- Front end of a small servo motor: it fixes the motor to a machine and carries the front bearing. 100,000 a year.
- Datum: the mounting face and the shaft's axis; distances run rearward.
- Machine: 40 mm square face, bore 30 H7 for a pilot 2.5 mm high, two M4 screws on a 46 mm circle at 45° and 225°.
- Bearing: outer ring 20 mm, from 0 to 6 mm, free to slide. A wave washer 19.6 x 16.4 mm, 1 mm high in use, pushes it rearward with 25 N.
- Shaft: 9 mm where it passes.
- Motor body: flat front face at 5 mm, bore 23 H7. An O-ring of 33 mm bore and 1 mm cord seals the joint.
- Two M2.5 screws arrive from behind on a 48 mm circle at 135° and 315°, and end 1.15 mm behind the datum.
- The rotor, 22.4 mm across, starts at 8.25 mm.
- Load: 159 N radial at the bearing.

Pilot, bearing seat and body spigot must share one axis, and the square plate between them needs true faces for the machine and the O-ring joint; only its edges can be rough. So I die-cast it in A380 with stock on the fits and on both faces of the plate, then turn it from both sides. The pilot's end face stays as cast.

The seat is 20.01 mm, so the ring slides under its washer. It is 8 mm deep and ends in a 1.5 mm lip that backs the washer. Pilot and seat are held in line within 0.02 mm. Under 159 N the seat sees 159 / (20 x 6) = 1.3 MPa.

A 22.98 mm hub reaches 2 mm into the body and stops 1.25 mm short of the rotor. The shaft hole is 10.4 mm, 0.7 mm clear all round.

The O-ring groove is 0.8 mm deep, which squeezes the cord by a fifth. The M2.5 holes are tapped right through the 5 mm plate; the screws use 3.85 mm of thread and stay below the mounting face.

CAD program (CadQuery, mm):

```python
"""Flange."""

import cadquery as cq

FRAME = 40
LEAD_IN = 0.3
SLIP = 0.02  # comes off spigots
M25 = 2.5
FLANGE_T, FLANGE_CORNER, FLANGE_DRAFT = 5, 2.5, 1.5
PILOT_D, PILOT_H = 29.99, 2.5
SHAFT_HOLE = 10.4
MOUNT_D, MOUNT_PCD, MOUNT_ANGLE = 4.5, 46, 45
TIE_PCD, TIE_ANGLE = 48, 135
FLANGE_HUB_END = 7
ORING_BORE, ORING_CORD = 33, 1
GROOVE_R, GROOVE_W, GROOVE_DEEP = (ORING_BORE + ORING_CORD) / 2, 1.5, 0.8
FRONT_BEARING = (9, 20, 6, 12.5)
FRONT_BEARING_AT = 0
WAVE_HIGH = 1
FRONT_SEAT_FLOOR = FRONT_BEARING_AT - WAVE_HIGH
FRONT_SEAT_D = FRONT_BEARING[1] + 0.01  # the ring slides
BORE_R = 11.5


def turned(profile):
    """A solid of revolution about z, from (radius, z) corners."""
    return cq.Workplane("XZ").polyline(profile).close().revolve(360, (0, 0, 0), (0, 1, 0))


def oring_groove(start):
    return (
        cq.Workplane("XY", origin=(0, 0, start))
        .circle(GROOVE_R + GROOVE_W / 2)
        .circle(GROOVE_R - GROOVE_W / 2)
        .extrude(GROOVE_DEEP)
    )


def flange_plate():
    outline = cq.Sketch().rect(FRAME, FRAME).vertices().fillet(FLANGE_CORNER).reset()
    return cq.Workplane("XY").placeSketch(outline).extrude(FLANGE_T, taper=FLANGE_DRAFT)


pilot, hub, seat = PILOT_D / 2, BORE_R - SLIP / 2, FRONT_SEAT_D / 2
mount_holes = cq.Workplane("XY").polarArray(MOUNT_PCD / 2, MOUNT_ANGLE, 360, 2).circle(MOUNT_D / 2).extrude(FLANGE_T)
tie_holes = cq.Workplane("XY").polarArray(TIE_PCD / 2, TIE_ANGLE, 360, 2).circle(M25 / 2).extrude(FLANGE_T)

result = (
    flange_plate()
    .union(turned([(0, -PILOT_H), (pilot - LEAD_IN, -PILOT_H), (pilot, LEAD_IN - PILOT_H), (pilot, 0), (0, 0)]))
    .union(turned([(0, FLANGE_T), (hub, FLANGE_T), (hub, FLANGE_HUB_END - LEAD_IN), (hub - LEAD_IN, FLANGE_HUB_END), (0, FLANGE_HUB_END)]))
    .cut(turned([(0, FRONT_SEAT_FLOOR), (seat, FRONT_SEAT_FLOOR), (seat, FLANGE_HUB_END - LEAD_IN), (seat + LEAD_IN, FLANGE_HUB_END),
                 (0, FLANGE_HUB_END)]))
    .cut(turned([(0, -PILOT_H), (SHAFT_HOLE / 2 + LEAD_IN, -PILOT_H), (SHAFT_HOLE / 2, LEAD_IN - PILOT_H), (SHAFT_HOLE / 2, FRONT_SEAT_FLOOR),
                 (0, FRONT_SEAT_FLOOR)]))
    .cut(mount_holes)
    .cut(tie_holes)
    .cut(oring_groove(FLANGE_T - GROOVE_DEEP))
)
```
